Where the power lead enters a small motor, a cover must shield the connections, press the seals and take a 50 N pull on the lead. The datum is a point on the motor's flat top, with x toward the shaft's end, y across and z up. M2.5 threads lie at x -2.3, y ±8.5 mm; a winding plug stands 3.3 mm high at (-8.9, -2), an earth screw 3.1 mm high at (-8, 6.4), and loose cores arch to about 10 mm. The 6 mm lead leaves forward, 5 mm up, through a rubber sleeve from x 7 to 11 mm, whose 1.3 mm wall needs squeezing to 1 mm; behind it, a metal ferrule on the jacket has a flange 9.4 mm square. A 1 mm gasket lies on the flat and needs squeezing to 0.8 mm. Nothing may rise above 15 mm; the surface reaches 90 °C and is hosed down. Yearly need: 60,000.

Mains-fed cores under a hot, wet cover suggest flame-retardant PBT-GF30, injection moulded as one hollow shell.

The foot is 26 x 23 mm, which encloses plug, earth screw and sleeve. The cap is 13 mm high with 1.8 mm walls, so 11.2 mm stays free above the flat, about 1.2 mm more than the cores take. Its sides lean inward, which also releases it from the mould.

Two bosses of 5 mm carry the screws, whose heads sink into recesses 4 mm deep. Round the foot a skirt 0.9 mm thick stands on the metal and limits the gasket to 0.8 mm, however hard the screws are turned.

At the front, a solid saddle with an arch 8 mm wide squeezes the sleeve, and a narrower lip keeps it in. The ferrule's flange is wider than the arch and bears on about 25 mm² of the saddle's inner face: 50 / 25 = 2 MPa. Being square, it cannot turn over the motor's flat top either.

CAD program (build123d, mm):

```python
"""Power cap."""

import math
from build123d import *

FRAME = 40
M25_CLEAR = 2.9
CAP_WIDTH, CAP_TOP_WIDTH, CAP_END_LEAN, CAP_R = 23, 20, 1.4, 1
CAP_TOP = FRAME + 13
CAP_SCREW_Y, CAP_RECESS, CAP_RECESS_DEPTH = 8.5, 6.6, 4
CAP_WALL, CAP_SKIRT, CAP_BOSS_D, CAP_DRAFT = 1.8, 0.9, 5, 1
GASKET_GAP = 0.8
GROMMET_WALL = 1
GROMMET_LENGTH = 4
GROMMET_SET, SADDLE_WALL = 2, 1.1  # a saddle in the cap squeezes the grommet, and a lip keeps it in
POWER_CAP = dict(at=-47, foot=FRAME, length=26, screws=[(-2.3, -1), (-2.3, 1)], lead=6, outlet=(0, 5), flange=9.4)


def lean(depth, angle):
    return depth * math.tan(math.radians(angle))


def cap_block(cap, wall=0):
    """The cap's leaning block with its screw recesses, or, with a wall, the room under it."""
    high, length = CAP_TOP - cap["foot"], cap["length"]
    share = (high - wall) / high
    floor = high - CAP_RECESS_DEPTH - wall
    with BuildPart() as block:
        with BuildSketch():
            RectangleRounded(length - 2 * wall, CAP_WIDTH - 2 * wall, CAP_R)
        with BuildSketch(Plane.XY.offset(high - wall)):
            RectangleRounded(length - 2 * (wall + share * CAP_END_LEAN), CAP_WIDTH - 2 * wall - share * (CAP_WIDTH - CAP_TOP_WIDTH), CAP_R)
        loft(ruled=True)
        fillet(block.edges().group_by(Axis.Z)[-1], CAP_R / 2)
        with BuildSketch(Plane.XY.offset(floor)):
            for x, side in cap["screws"]:
                # A recess near an end runs out through the corner
                run_out = math.copysign(CAP_RECESS, x) if abs(x) + CAP_RECESS / 2 > length / 2 - CAP_END_LEAN - CAP_R / 4 else 0
                grown = CAP_RECESS + 1.2 * wall
                with Locations((x + run_out / 2, side * (CAP_SCREW_Y + CAP_RECESS / 2))):
                    RectangleRounded(grown + abs(run_out), grown + CAP_RECESS, grown / 2 - 0.6)
        extrude(amount=high - floor, taper=-2 * CAP_DRAFT, mode=Mode.SUBTRACT)
    return block.part


def grommet_outline(cap, x, play=0):
    """The arch round the lead, seen along x."""
    (y, z), radius = cap["outlet"], cap["lead"] / 2 + GROMMET_WALL + play
    with BuildSketch(Plane.YZ.offset(x)) as arch:
        with BuildLine():
            top = CenterArc((y, z), radius, 0, 180)
            foot = radius + lean(z, 2 * CAP_DRAFT)
            Polyline(top @ 1, (y - foot, 0), (y + foot, 0), top @ 0)
        make_face()
    return arch.sketch


cap = POWER_CAP

screws, length = [(x, side * CAP_SCREW_Y) for x, side in cap["screws"]], cap["length"]
high, back = CAP_TOP - cap["foot"], length / 2 - GROMMET_SET - GROMMET_LENGTH
with BuildPart() as hollow:
    add(cap_block(cap, CAP_WALL))
    with BuildSketch():
        with Locations((back, cap["outlet"][0])):
            Rectangle(length, cap["lead"] + 2 * (GROMMET_WALL + SADDLE_WALL), align=(Align.MIN, Align.CENTER))
    extrude(amount=high, taper=-CAP_DRAFT, mode=Mode.SUBTRACT)
    with BuildSketch():
        with Locations(*screws):
            Circle(CAP_BOSS_D / 2)
    extrude(amount=high - CAP_RECESS_DEPTH, taper=-CAP_DRAFT, mode=Mode.SUBTRACT)
    with BuildSketch():  # the gasket lies inside the skirt
        RectangleRounded(length - 2 * CAP_SKIRT, CAP_WIDTH - 2 * CAP_SKIRT, CAP_R / 2)
    extrude(amount=GASKET_GAP)
    extrude(grommet_outline(cap, back - 1), amount=GROMMET_LENGTH + 1.1, dir=(1, 0, 0))
    extrude(grommet_outline(cap, back, 0.2 - GROMMET_WALL), amount=2 * GROMMET_LENGTH, dir=(1, 0, 0))
with BuildPart() as shell:
    add(cap_block(cap))
    add(hollow.part, mode=Mode.SUBTRACT)
    with BuildSketch():
        with Locations(*screws):
            Circle(M25_CLEAR / 2)
    extrude(amount=high, taper=CAP_DRAFT / 2, mode=Mode.SUBTRACT)

result = shell.part
```
